On this sealant gun the barrel's rear cap is clamped to the frame from inside the barrel, on the same axis as the 8 mm push rod. The fastener must therefore let the rod through, and it should guide it too.

From the front it passes a 2.5 mm steel washer and the cap's 3.5 mm floor, both with 14.5 mm holes, and enters an M14 x 1.5 thread tapped 17 mm deep in the aluminium frame. A 12 mm outside spring round the rod seats on its end, 14 mm inside the frame.

Its front end is the stop for the drawn-back piston. The piston's steel backing washer lands on it, inside a hollow 37 mm across whose rim stands 3.9 mm behind that washer. The rim must not touch the cap's washer. The pull is 880 N in use, and 1,570 N if a nozzle blocks. We need 50,000 a year.

A hollow screw with a plain hexagon can be cold headed, which is cheap at 50,000 a year. It is C10C steel, upset, hollowed from both ends, trimmed, pierced, thread rolled and zinc plated.

The 20 mm shank passes the 6 mm of washer and cap and leaves 14 mm in the frame, where its end seats the spring. The bore is 8.4 mm all through, so the full 24.5 mm length guides the rod with 0.4 mm of play. The metal left round it is ample: about 61 mm² at the thread's root, or 1,570 / 61 = 26 MPa from the worst pull, besides what tightening adds.

The head is 4.5 mm high. The piston's washer lands on it while the piston's rim is still 0.6 mm clear of the cap's washer. At 21 mm across flats, with its corners trimmed to 24 mm, it fits easily inside the piston. The first 2.5 mm under the head has no thread, as run-out for the rolling dies.

The part in FreeCAD (millimetres):

```python
"""Hollow screw."""

import math

import FreeCAD as App
import Part
from FreeCAD import Vector

GUIDE_D = 8.4
SCREW_D = 14
SCREW_PITCH = 1.5
SCREW_L = 20
SCREW_NECK = 2.5
SCREW_AF, SCREW_CORNERS, SCREW_HEAD = 21, 24, 4.5

blank = (SCREW_D - 0.65 * SCREW_PITCH) / 2

hex_radius = SCREW_AF / 2 / math.cos(math.radians(30))
corners = [
    Vector(
        hex_radius * math.cos(math.radians(60 * i)),
        hex_radius * math.sin(math.radians(60 * i)),
        -SCREW_L,
    )
    for i in range(6)
]
hexagon = Part.Face(Part.makePolygon(corners + [corners[0]])).extrude(
    Vector(0, 0, 2 * SCREW_L)
)


def point(r, z):
    return Vector(0, r, z)


def quarter_arc(start, center, end):
    """Quarter circle from start to end."""
    middle = center + (start + end - center * 2) * math.sqrt(0.5)
    return Part.Arc(start, middle, end)


# Half section, in the YZ plane so that the seam falls on a flat of the hexagon
p1 = point(GUIDE_D / 2, -SCREW_HEAD)
p2 = point(SCREW_CORNERS / 2 - 0.8, -SCREW_HEAD)
p3 = point(SCREW_CORNERS / 2, -SCREW_HEAD + 0.8)
p4 = point(SCREW_CORNERS / 2, -0.5)
p5 = point(SCREW_CORNERS / 2 - 0.5, 0)
p6 = point(blank + 0.4, 0)
p7 = point(blank, 0.4)
p8 = point(blank, SCREW_NECK)
p9 = point(SCREW_D / 2, SCREW_NECK)
p10 = point(SCREW_D / 2, SCREW_L)
p11 = point(GUIDE_D / 2, SCREW_L)

profile = [
    Part.LineSegment(p1, p2),
    quarter_arc(p2, point(SCREW_CORNERS / 2 - 0.8, -SCREW_HEAD + 0.8), p3),
    Part.LineSegment(p3, p4),
    quarter_arc(p4, point(SCREW_CORNERS / 2 - 0.5, -0.5), p5),
    Part.LineSegment(p5, p6),
    quarter_arc(p6, point(blank + 0.4, 0.4), p7),
    Part.LineSegment(p7, p8),
    Part.LineSegment(p8, p9),
    Part.LineSegment(p9, p10),
    Part.LineSegment(p10, p11),
    Part.LineSegment(p11, p1),
]

screw = (
    Part.Face(Part.Wire([curve.toShape() for curve in profile]))
    .revolve(Vector(0, 0, 0), Vector(0, 0, 1), 360)
    .common(hexagon)
)

result = screw
Part.show(result)
```
